Users of a small indoor robot bolt their own equipment, up to 5 kg, to this removable top with M3 screws in many positions. With x forward and y to the left from one datum on the centre line, it rests on two flanges that run from x = -127 to 25.5 mm, with inner edges at y = ±49 and outer faces at ±70, and is held by four M3 screws at x = -114 and 12, y = ±60. The flanges have slots at y = ±60, from x = -104 to -52 and -45 to 1, which should stay usable. Cables must pass up through it, one of them a 14-way ribbon on the left. A lithium-ion battery lies under it from x = -51.3 to 17.8 mm and y = -46 to -27, with its top 6.5 mm below the sheet, or 5 mm where its strap runs. The load stands near x = -10 on the centre line and can reach 2.5 g, or 123 N; 3,000 a year.

A flat plate is enough here: 2 mm 5052-H32, laser-cut, deburred, anodised and then laser-marked, with no bends. It is 151.5 mm long and 136 mm wide, with 3.4 mm holes for its four screws.

Slots 3.2 mm wide run both lengthwise and across, so M3 screws can meet many hole patterns. The edge slots match those in the flanges. Two others stand just inside the flanges. The short one on the left is at y = 45, as at y = 54.5 it would lie over the left flange, which is closed there, and take no screw. The one on the right is at y = -45.5, where a 5.5 mm nut clears the flange by 0.75 mm; at y = -46.5 the nut would reach 0.25 mm over it. Two openings pass cables: 21 x 36 mm in the middle and 36 x 14 mm on the left for the ribbon, of which the flange covers 4 mm and leaves 36 x 10 mm.

Some slots lie over the battery, and a screw that ends more than 6.5 mm below the sheet there can pierce a cell and start a fire. A mark lasered into the anodised top beside each of these slots therefore says that screws may end at most 4 mm below the sheet, and the user's instructions must repeat it; a plain M3 nut takes 2.4 mm of that. The mark warns, but can't stop a longer screw. At x = 15 a wall of the battery's holder crosses from y = -27 to -25, only 2.5 mm below the sheet. A screw that ends 4 mm down would strike it, so the slot there is broken from y = -29 to -23, which keeps screws and their nuts off the wall.

The sheet spans 98 mm between the flanges. I let only the strip ahead of the middle opening carry the 123 N. Its weakest line is at y = 8, where slots leave 30.3 mm of width: 61.3 N x 41 mm / (30.3 x 2² / 6) = 124 MPa, against a typical yield of 193 MPa.

CAD program (build123d, mm):

```python
"""Deck."""

from functools import cache
from build123d import *

SIDES = RIGHT, LEFT = -1, 1
SHEET = 2
SLOT_W = 3.2  # equipment slots take M3
M3_CLEAR = 3.4
HULL_Y = 70
INNER_Y = HULL_Y - SHEET
FLANGE_X = (-127, 25.5)
DECK_X = (-126, FLANGE_X[1])
DECK_SCREW_X, DECK_SCREW_Y = (-114, 12), 60
EDGE_SLOTS = [(x0, x1, s * DECK_SCREW_Y) for x0, x1 in ((-104, -52), (-45, 1)) for s in SIDES]
# Three slots lie over the battery: at y = -33 from x = -45, at y = -45.5, and at x = 15 from y = -47.
# Beside each, the anodised top is laser-marked: screws end at most 4 mm below the sheet.
DECK_ALONG = EDGE_SLOTS + [
    (-93, -60, -33), (-45, 5, -33), (-32, -10, -45.5), (-89, -62, 9), (-82, -64, 14.5),
    (-23, -6, 13.5), (-15, 5, 8), (-23, -11, 1), *[(-76, -61, y) for y in (-18.5, -13, 29.5, 35, 45)]]
# At x = 15 the sheet stays closed over the wall of the battery's holder
DECK_ACROSS = [(-45, 45, -103), (-46, 46, -55.5), (-47, -29, 15), (-23, -3, 15), (3, 47, 15), (-26, -5, -8.5)]
DECK_OPENINGS = ((-38.5, 0, 21, 36), (-22, 46, 36, 14))  # x, y, length, width


def slots(along=(), across=()):
    with BuildSketch() as cut:
        for start, end, y in along:
            with Locations(((start + end) / 2, y)):
                SlotOverall(end - start, SLOT_W)
        for start, end, x in across:
            with Locations((x, (start + end) / 2)):
                SlotOverall(end - start, SLOT_W, rotation=90)
    return cut.sketch


DECK_SCREWS = [(x, s * DECK_SCREW_Y) for s in SIDES for x in DECK_SCREW_X]


@cache
def deck_sketch():
    with BuildSketch() as deck:
        with Locations((sum(DECK_X) / 2, 0)):
            RectangleRounded(DECK_X[1] - DECK_X[0], 2 * INNER_Y, 2)
        add(slots(DECK_ALONG, DECK_ACROSS), mode=Mode.SUBTRACT)
        for x, y, length, width in DECK_OPENINGS:
            with Locations((x, y)):
                RectangleRounded(length, width, 5, mode=Mode.SUBTRACT)
        with Locations(*DECK_SCREWS):
            Circle(M3_CLEAR / 2, mode=Mode.SUBTRACT)
    return deck.sketch


with BuildPart() as deck:
    extrude(deck_sketch(), SHEET, dir=(0, 0, 1))

result = deck.part
```
